Design the shaft between gear wheel and propeller in a toy drone's rotor; 400,000 a year. Heights are from the underside of the lower bush.

- Two bronze bushes with 2.0 mm bores, at 0 to 2 and 18.2 to 20.2 mm.
- The wheel's hub has a 2.0 mm bore and lies between -3.2 and -0.5 mm. It goes onto the shaft first, from the top.
- The shaft then passes up through both bushes, and a plastic sleeve that carries the propeller is pressed on top. Its bore is 1.65 mm and 5.6 mm deep, and its mouth must end at 20.2 mm.
- The pod's floor is at -5.9 mm.
- Lift 0.45 N, torque 5.6 mN m at 5,800 rpm, 23 mN m when blocked.
- It is used outdoors, and assembled with hand presses without measuring.

Everything goes on from the top, so the shaft steps down as it rises. At the bottom a 3 mm head stops the wheel and carries the lift, which spares the wheel's press fit; at the tip, the sleeve's press fit has to hold it. Above the head a knurled seat of 2.05 mm grips the hub. The journal is 1.95 mm, for 0.05 mm of play in the bushes. The tip is only 1.7 mm, so that its knurl passes both bushes without scoring them.

The tip ends 5.6 mm above the upper bush. Pressing the sleeve down to the floor of its bore therefore sets its height, and with it the end play. The shaft is 29.8 mm long.

A blocked rotor twists the tip with 16 x 23 / (π x 1.7³) = 24 MPa, which is low for 304 stainless. The blank is cold headed from wire and knurled, and the journal is then ground for the bushes.

The part in FreeCAD (millimetres):

```python
"""Rotor shaft. The underside of the lower bush, from which the brief counts, is at z = 6.8 (CARRIER_Z)."""

import FreeCAD as App
import Part
from FreeCAD import Vector

SHAFT_Z, SHAFT_HEAD_D, SHAFT_HEAD_H, SHAFT_SEAT_D, SHAFT_D, SHAFT_TIP_D, SHAFT_TIP_L = 2.8, 3, 0.8, 2.05, 1.95, 1.7, 5.6
END_PLAY = 0.5
LEAD_IN = 0.3
CARRIER_Z = 6.8
CARRIER_TOP = 27
WHEEL_HUB = (SHAFT_Z + SHAFT_HEAD_H, CARRIER_Z - END_PLAY)
JOURNAL_Z = WHEEL_HUB[1] - LEAD_IN


def shaft_profile(journal=SHAFT_D):
    """Radius and height: a head, the gear's knurled seat, the ground journal, and a thinner tip whose knurl passes the bushes."""
    tip = CARRIER_TOP + SHAFT_TIP_L
    step = [(SHAFT_SEAT_D / 2, JOURNAL_Z - 0.2), (journal / 2, JOURNAL_Z)] if journal < SHAFT_SEAT_D else []
    return [(0, SHAFT_Z), (SHAFT_HEAD_D / 2 - 0.2, SHAFT_Z), (SHAFT_HEAD_D / 2, SHAFT_Z + 0.2), (SHAFT_HEAD_D / 2, WHEEL_HUB[0]), (SHAFT_SEAT_D / 2, WHEEL_HUB[0]), *step,
            (journal / 2, CARRIER_TOP + SHAFT_D - journal), (SHAFT_TIP_D / 2, CARRIER_TOP + 0.25), (SHAFT_TIP_D / 2, tip - LEAD_IN), (SHAFT_TIP_D / 2 - 0.2, tip), (0, tip)]


points = [Vector(r, 0, z) for r, z in shaft_profile()]
profile = Part.Face(Part.makePolygon(points + points[:1]))
shaft = profile.revolve(Vector(0, 0, 0), Vector(0, 0, 1), 360)

result = shaft
Part.show(result)
```
